This is the power inlet of a dual-voltage coffee pot: it holds four contact pins, guides the cord's connector in one way up only and keeps fingers and drips off. Its datum is the connector's centre line, at the face the connector stops against. The pins stand on a grid 13 mm wide and 10 mm high; each has an M3 tail and a hexagon collar 5.5 mm across flats and 1.2 mm thick, and the longest reaches 12.2 mm out. The connector is 26.6 × 19.6 mm with its two lower corners cut off by 3 mm. The part drops into a slot 37.4 mm wide and 4.4 mm thick, whose floor is 13.5 mm below the centre line; the pot's floor is 17 mm above it. Outward, a notch 31.8 mm wide with its sill 12.4 mm down leaves room, and the pot overhangs by 20 mm. It carries 120 V or 16.6 A, near a hot floor. 50,000 a year.

Mains voltage, warm terminals and a hot pot above call for phenolic, compression-moulded. The plate is 37 × 30.2 × 4 mm, which fills the slot and stops 0.3 mm under the pot's floor.

A closed shroud, 17 mm long, stands out round the pins. The longest pin ends 4.8 mm inside its mouth, so the connector closes the mouth before any pin is live. Its opening is 27 × 20 mm with the two lower corners cut, which leaves 0.2 mm round the connector and refuses it upside down. Walls are 2.2 mm at the root and drafted inside and out.

Each pin has a 3.2 mm hole and a hexagonal pocket 2 mm deep, 5.9 mm across flats at its mouth. The collar sinks in and cannot turn while its nut is tightened. On the inner face a cross of ribs, 1.6 mm thick and 4 mm high, separates the four terminals. The mould parts at the outer face.

CAD program (CadQuery, mm):

```python
"""Terminal plate. The inlet: its shroud, shut all round, guides the connector and sheds drips outside the base.

The origin is the brief's datum. In use +Y is up and -Z points outward, along the connector's centre line.
"""

import math

import cadquery as cq

DRAFT, CORE_DRAFT = 1, 0.5
PLAY = 0.4
BASE_T = 2.5
FOOT_H = 1
INLET_W, INLET_H, INLET_KEY, INLET_Z, SHROUD_T, SHROUD_L = 27, 20, 3, 17, 2.2, 17
PLATE_W = 37
PLATE_H = 30.2
PLATE_T = 4
PIN_FLATS = 5.5
PIN_SINK = 2
PIN_X = 6.5
PIN_Z = 5
PIN_HOLE_D = 3.2
BASE_FLOOR_Z = FOOT_H + BASE_T


def inlet_outline():
    """Two cut corners let a connector in one way only."""
    return (
        cq.Sketch()
        .rect(INLET_W, INLET_H)
        .vertices("<Y")
        .chamfer(INLET_KEY)
        .reset()
        .vertices()
        .fillet(1)
        .reset()
    )


def rounded_rect(width, height):
    return cq.Sketch().rect(width, height).vertices().fillet(1.5).reset()


def collar_pockets():
    return (
        cq.Workplane("XY")
        .rarray(2 * PIN_X, 2 * PIN_Z, 2, 2)
        .polygon(6, (PIN_FLATS + PLAY) / math.cos(math.pi / 6))
        .extrude(PIN_SINK, taper=2 * DRAFT)
    )


plate = (
    cq.Workplane("XY", origin=(0, BASE_FLOOR_Z + PLATE_H / 2 - INLET_Z, 0))
    .placeSketch(rounded_rect(PLATE_W, PLATE_H))
    .extrude(PLATE_T, taper=DRAFT)
)
shroud = (
    cq.Workplane("XY")
    .placeSketch(rounded_rect(INLET_W + 2 * SHROUD_T, INLET_H + 2 * SHROUD_T))
    .extrude(-SHROUD_L, taper=DRAFT)
)
core = (
    cq.Workplane("XY")
    .placeSketch(inlet_outline())
    .extrude(-SHROUD_L, taper=-CORE_DRAFT)
)
plate = plate.union(shroud).cut(core)

for size in ((INLET_W - 2, 1.6), (1.6, INLET_H - 1)):  # barriers between the terminals
    barrier = cq.Workplane("XY").workplane(offset=PLATE_T).rect(*size).extrude(4, taper=DRAFT)
    plate = plate.union(barrier)

pin_holes = (
    cq.Workplane("XY")
    .rarray(2 * PIN_X, 2 * PIN_Z, 2, 2)
    .circle(PIN_HOLE_D / 2)
    .extrude(PLATE_T + 1)
)
result = plate.cut(collar_pockets()).cut(pin_holes)
```
